Each drive wheel of a robot vacuum needs a core that carries a soft tyre, 68 mm outside and 16 mm wide, which is moulded onto it. Measured outward from the gear case's face, the tyre spans 6 to 22 mm, and a fixed wall stands at 24.2. A bearing seat 14.5 mm across projects 4.2 mm from the case; the plastic axle comes out of it, 7.8 mm round up to 5 mm and then 5.5 mm square up to 11 mm, with a pilot for a 2.9 mm screw in its end. The wheel carries 9.5 N and peaks at 0.35 N m. Long hair on the floor winds itself round anything that turns and creeps into bearings. Two go into each robot: 200,000 a year.

Torque, a bonded tyre and hair decide this part. It is an ABS injection moulding, parted at a 2 mm web whose inner face lies 11 mm from the gear case, where the axle ends. The screw clamps the web against the axle's end, with its head sunk in the hub.

A socket 5.6 mm square and 6 deep takes the torque. At the peak its faces see 3 x 350/(5.5² x 6) = 6 MPa, which ABS bears. Six ribs of 1.4 mm join the middle to a rim 60 mm across and 2 mm thick.

Six keys stand 1 mm out of the rim over its full width, so the tyre can't creep round even if its bond lets go.

Against hair, a skirt 19 mm outside and 16 inside reaches back over the bearing seat. It laps the seat by about 3 mm with 0.7 mm of air all round, and stops 1 mm short of the case. Hair has to turn a corner to reach the bush.

The model, in CadQuery:

```python
"""Wheel hub. z runs outward along the axle; the gear case's face, the brief's datum, lies at z = 16 (CASE_BACK)."""

import math
import cadquery as cq


def tan(degrees):
    return math.tan(math.radians(degrees))


WALL, RIB, DRAFT, LEAD = 2, 1.4, 0.6, 0.3
CORNER = WALL / 2
TIGHT_CORNER = 0.8
CLEAR = 3.2
WHEEL_W = 16
WHEEL_X = 120
HUB_R = 30
CASE_X = 90
CASE_DEPTH = 14
HUB_WEB = 27


def round_feet(body, z, radius=CORNER):
    """Rounds the inside corner at the foot of all that stands free on a floor."""
    floors = [face for face in body.faces("|Z").vals() if abs(face.Center().z - z) < 0.01]
    edges = [edge for floor in floors for wire in floor.innerWires() for edge in wire.Edges()]
    return body.newObject(edges).fillet(radius)


def level(z):
    """A workplane at a height."""
    return cq.Workplane("XY", origin=(0, 0, z))


def boss(d, root, tip):
    """A round boss, d across at its tip."""
    return level(root).circle(d / 2 + abs(tip - root) * tan(DRAFT)).extrude(tip - root, taper=DRAFT)


def bore(d, mouth, floor):
    """A cored hole, d across behind the lead-in at its mouth."""
    return (
        cq.Workplane("XZ")
        .polyline([
            (0, mouth),
            (d / 2 + LEAD, mouth),
            (d / 2, mouth + math.copysign(LEAD, floor - mouth)),
            (d / 2 - abs(floor - mouth) * tan(DRAFT), floor),
            (0, floor),
        ])
        .close()
        .revolve(360, (0, 0, 0), (0, 1, 0))
    )


def cup(d, mouth, floor, edge=CORNER):
    """A round pocket with a radius at its floor."""
    pocket = level(mouth).circle(d / 2).extrude(floor - mouth, taper=DRAFT)
    return pocket.faces(">Z" if floor > mouth else "<Z").edges().fillet(edge)


CASE_BACK = CASE_DEPTH + WALL
HUB_Z0, HUB_Z1, HUB_KEYS = WHEEL_X - WHEEL_W / 2 - CASE_X, WHEEL_X + WHEEL_W / 2 - CASE_X, 6


def hub_rim():
    """The hub's outside, with the keys that the tyre is moulded over."""
    rim = cq.Workplane("XY")
    for tip in (HUB_Z0, HUB_Z1):
        keys = level(HUB_WEB).polarArray(HUB_R, 0, 360, HUB_KEYS).rect(2, 3).extrude(tip - HUB_WEB, taper=DRAFT)
        half = level(HUB_WEB).circle(HUB_R).extrude(tip - HUB_WEB, taper=DRAFT).union(keys)
        rim = half if tip == HUB_Z0 else rim.union(half)
    return rim


hub = (
    hub_rim()
    .cut(cup(2 * HUB_R - 4, HUB_Z0, HUB_WEB))
    .cut(cup(2 * HUB_R - 4, HUB_Z1, HUB_WEB + WALL))
    .union(boss(11.6, HUB_WEB + WALL, HUB_Z1 - 2))
)
hub = round_feet(hub, HUB_WEB + WALL, TIGHT_CORNER)

ribs = (
    level(HUB_WEB + WALL)
    .polarArray(17, 0, 360, HUB_KEYS)
    .rect(23, RIB)
    .extrude(HUB_Z1 - 2 - HUB_WEB - WALL, taper=DRAFT)
)
hub = (
    hub.union(ribs)
    .cut(bore(8.6, HUB_Z1 - 2, HUB_WEB + WALL))
    .union(boss(19, HUB_WEB, CASE_BACK + 1))  # skirt over the bush's seat, against hair
    .cut(cup(16, CASE_BACK + 1, HUB_WEB, TIGHT_CORNER))
    .union(boss(10.5, HUB_WEB, HUB_WEB - 6))
)
hub = round_feet(hub, HUB_WEB, TIGHT_CORNER)

socket = (
    level(HUB_WEB - 6)
    .placeSketch(cq.Sketch().rect(5.6, 5.6).vertices().fillet(0.5))
    .extrude(6, taper=DRAFT)
)
hub = hub.cut(socket).cut(level(HUB_WEB).circle(CLEAR / 2).extrude(WALL))

result = hub
```
